- The barrel of the driven roller at the front of a wire-mesh conveyor that carries cloth through a laser cutter.
- The mesh is 1,930 mm wide, centred on the barrel. Its underside must run 57.15 mm from the roller's axis.
- Each end is closed by a 9.5 mm thick steel disc with a bearing journal. The discs' outer faces lie 1,015 mm either side of the middle and are welded to the barrel.
- The bearings are 2,085 mm apart.
- The mesh pulls with up to 1,000 N, spread over its width. The motors put in 24 N m.
- Sag in the middle must stay below 0.5 mm, so that the mesh tracks straight.
- It turns at about 40 rpm in lint and light smoke.
- 150 a year.

The running radius of the mesh calls for 114.3 mm outside diameter, which is a stock tube size. The barrel can therefore be S235 tube sawn to length, with no turning of its surface.

The wall is the real choice. At 3.175 mm the tube's second moment of area is 1.71 million mm⁴. With 1,000 N spread over the 2,085 mm between bearings it sags 5FL³/(384EI) = 0.33 mm, inside the 0.5 mm allowed. Stress is no issue: 280 N m over 30,000 mm³ is about 9 MPa. The tube weighs 17.5 kg.

Its length is 2,010.9 mm, which is 2,030 less the two discs. The ends are plain square cuts, and the discs butt against them for welding. Powder coat goes on after that.

The part in FreeCAD (millimetres):

```python
"""Front roller."""

import FreeCAD as App
import Part
from FreeCAD import Vector

SLAB_T = 9.53
ROLLER_D = 114.3
ROLLER_WALL = 3.175
FRONT_ROLLER_HALF = 1015


def ring(outside, inside, start, end):
    base = Vector(0, 0, start)
    outer = Part.makeCylinder(outside / 2, end - start, base)
    inner = Part.makeCylinder(inside / 2, end - start, base)
    return outer.cut(inner)


d = ROLLER_D
half = FRONT_ROLLER_HALF - SLAB_T

result = ring(d, d - 2 * ROLLER_WALL, -half, half)
Part.show(result)
```
